The tube shaft that bends a robot's wrist is driven through this gear, with 25 N m at most and about 2,200 rpm, in grease. Taking the tube's rear end as zero and forward as positive, its journal is 30.01 mm with a 6 mm wide, 16 mm long key centred at 10 mm and 2.5 mm proud; a fixed wall stands at −1 mm, another gear and shaft turning at their own speed begin at 21 mm, that gear's pinion begins at 20 mm and reaches to 76 mm from the axis, and a 34 mm spacer sleeve bears on the gear's front at 19 mm. The driving pinion has 39 teeth of module 2 from 3 to 17 mm, 117 mm from the axis, the chamber is 166 mm across, and 1,000 gears are needed a year.

There are 22 mm between a fixed wall and a neighbour that turns at another speed, and the key needs 16 of them. So the hub takes the whole length from 0 to 19 mm. It leaves 1 mm behind and 2 mm in front, and supports the key from end to end. At 48 mm across, it keeps 6 mm of steel over the keyway.

The pinion and centre distance call for 78 teeth of module 2. They stand from 4 to 16 mm, 1 mm inside the driving pinion's teeth at each side, 5 mm from the next gear and 4 mm from that gear's pinion, which passes in front of their tips. The tooth force is 25 N m / 78 mm = 320 N.

The bore is 29.98 mm, pressed on by 0.03 mm, so the key does not work loose when the drive reverses. I use 16MnCr5, turned, broached and hobbed, then case hardened for wear and ground.

CAD program (build123d, mm):

```python
"""B wheel."""

import math
from collections import namedtuple
from build123d import *

Key = namedtuple("Key", "width height length sunk")
Gear = namedtuple("Gear", "module teeth start end")
Round = namedtuple("Round", "bore outside width")


def spaced(count, start=0):
    return tuple(start + 360 * k / count for k in range(count))


LEAD = 0.5
TIGHT = 0.03
SLIDE = 0.02  # clearance of a bearing's free ring, and of a gear that is slid on
BACKLASH, PRESSURE_ANGLE = 0.04, 20  # off the teeth of each gear, whose flanks are ground or lapped after hardening


def bearing_fit(diameter):
    """The interference of a bearing's ring: k5 to m5, and N7."""
    return 0.01 if diameter <= 30 else 0.02 if diameter <= 50 else 0.03


KEY_6 = Key(6, 6, 16, 3.5)
BEARINGS = {"6310": Round(50, 110, 27), "6010": Round(50, 80, 16), "6806": Round(30, 42, 7),
            "6908": Round(40, 62, 12), "6909": Round(45, 68, 12), "6902": Round(15, 28, 7)}
PRESSED_OUTSIDE = ("6908", "6909")  # the outer ring of these is the pressed one, so the inner ring slides on its shaft
JOURNAL = {name: size.bore + (-SLIDE if name in PRESSED_OUTSIDE else bearing_fit(size.bore)) for name, size in BEARINGS.items()}
WRIST_WHEEL_TEETH = 78
WRIST_MODULE = 2
B_TUBE_START = 198
B_TUBE_END = 896
B_TUBE = Round(20, 30, B_TUBE_END - B_TUBE_START)
B_WHEEL = Gear(WRIST_MODULE, WRIST_WHEEL_TEETH, 4, 16)
B_WHEEL_BORE, R_WHEEL_BORE = ((JOURNAL[name] - TIGHT) / 2 for name in ("6806", "6010"))
B_WHEEL_HUB = 19
B_WHEEL_BLANK = [(B_WHEEL_BORE, 0, LEAD), (24, 0, LEAD), (24, 4), (80, 4, LEAD), (80, 16, LEAD), (24, 16), (24, B_WHEEL_HUB, LEAD), (B_WHEEL_BORE, B_WHEEL_HUB, LEAD)]


def chamfered(points):
    """The corners of a closed profile; one with a third number is chamfered by it."""
    corners = []
    for before, point, after in zip([points[-1], *points], points, [*points[1:], points[0]]):
        if len(point) == 2:
            corners.append(point)
            continue
        for other in (before, after):
            share = point[2] / math.dist(point[:2], other[:2])
            corners.append((point[0] + share * (other[0] - point[0]), point[1] + share * (other[1] - point[1])))
    return corners


def turned(profile):
    with BuildPart() as part:
        with BuildSketch(Plane.XZ):
            with BuildLine():
                Polyline(*chamfered(profile), close=True)
            make_face()
        revolve(axis=Axis.Z)
    return part.part


def keyway_reach(diameter, key):
    return diameter / 2 + key.height - key.sunk + 0.3


def keyway(diameter, key, start, end):
    """Cuts a hub's keyway, toward x, in the part that is being built."""
    with Locations((0, 0, start)):
        Box(keyway_reach(diameter, key), key.width, end - start, align=(Align.MIN, Align.CENTER, Align.MIN), mode=Mode.SUBTRACT)


def flank_point(module, teeth, radius):
    """A point on the involute flank of a tooth gap that is centred on x."""
    pitch = module * teeth / 2
    pressure = math.radians(PRESSURE_ANGLE)
    roll = math.acos(min(1, pitch * math.cos(pressure) / radius))
    angle = math.pi / 2 / teeth + BACKLASH / 2 / pitch + math.tan(roll) - roll - math.tan(pressure) + pressure
    return radius * math.cos(angle), radius * math.sin(angle)


def tooth_gaps(gear):
    """All gaps of a spur gear; a tooth stands on x."""
    pitch = gear.module * gear.teeth / 2
    flank = [flank_point(gear.module, gear.teeth, pitch + gear.module * k) for k in (-1.25, -0.7, 0.1, 1.2)]
    other = [(x, -y) for x, y in flank]
    with BuildSketch() as gap:
        with BuildLine():
            Polyline(flank[1], flank[0], other[0], other[1])
            ThreePointArc(*other[1:])
            Line(other[-1], flank[-1])
            ThreePointArc(*flank[1:])
        make_face()
    with BuildPart() as cut:
        extrude(gap.sketch, amount=gear.end - gear.start + 2)
    return [Pos(0, 0, gear.start - 1) * Rot(0, 0, angle) * cut.part for angle in spaced(gear.teeth, 180 / gear.teeth)]


blank = B_WHEEL_BLANK
gear = B_WHEEL
shaft = B_TUBE.outside
key = KEY_6
start = 0
end = B_WHEEL_BLANK[-1][1]

with BuildPart() as part:
    add(turned(blank))
    add(tooth_gaps(gear), mode=Mode.SUBTRACT)
    keyway(shaft, key, start, end)

result = part.part
```
